- Stops a loaded carriage that overruns its stroke at setting speed.
- Heights are measured from the belt shafts' axis.
- Mounting face: flat, 16 mm wide at the narrower end of the machine, running from 46 mm below the axis to 31 mm above it. M4 threads at −24 and −13 mm.
- The carriage's end face strikes only above +1 mm.
- Energy: 90 kg at 250 mm/s is 2.8 J, shared by two pads. If the limit switch has failed, the motor also pushes on with up to 1,100 N.
- At the tighter end, the mounting face lies 25 mm beyond the carriage's normal stroke. At least 6 mm of that must stay free for the limit switch and braking.
- Light oil and grease; rare blows.
- Four per unit, 3,200 a year.

Each pad has to absorb 1.4 J from the moving mass, and the work of half the motor's push, 550 N. If it yields 3 mm, that push adds 1.65 J, which makes 3.1 J in all. The mean force is then about 1,000 N, which an elastic polyurethane pad 10 mm thick should take without damage. A blow test has to confirm that. The thickness leaves 15 mm of free travel at the tighter end.

The pad is 16 × 62 mm, the full width of the narrower mount. Both M4 screws sit in the lower half, where the carriage never strikes. Their heads lie in 6 mm deep recesses over a 4 mm floor, so a squeezed pad cannot bring metal to metal.

At 3,200 a year it is injection moulded in TPU. The mould parts at the flat back and is gated at the side. The pad narrows by 0.5 mm toward its striking face for release, and the recesses widen the same way.

The part in CadQuery (millimetres):

```python
"""Buffer."""

import cadquery as cq

BUFFER_T = 10
BUFFER_W = 16
BUFFER_H = 62
PAD_FLOOR = 4
BUFFER_SCREWS = -24, -13  # from the pad's middle; both lie below the carriage, which strikes the upper half
PAD_DRAFT = 0.05  # across both sides, a mm of height
CLEAR = {3: 3.4, 4: 4.5, 5: 5.5, 6: 6.6, 8: 9}
width = BUFFER_W
length = BUFFER_H
height = BUFFER_T
screws = [(0, y) for y in BUFFER_SCREWS]

draft = PAD_DRAFT * height
bottom = cq.Sketch().rect(width, length).vertices().fillet(1.5)
top = cq.Sketch().rect(width - draft, length - draft).vertices().fillet(1.5)
block = cq.Workplane("XY").placeSketch(bottom, top.moved(cq.Location(cq.Vector(0, 0, height)))).loft()

head = cq.Solid.makeCone(4.1, 4.1 + PAD_DRAFT * (height - PAD_FLOOR) / 2, height - PAD_FLOOR)
heads = cq.Workplane("XY", origin=(0, 0, PAD_FLOOR)).pushPoints(screws).eachpoint(lambda loc: head.moved(loc))
shanks = cq.Workplane("XY").pushPoints(screws).circle(CLEAR[4] / 2).extrude(height)

for tool in heads.vals():
    block = block.cut(cq.Workplane(obj=tool))

result = block.cut(shanks)
```
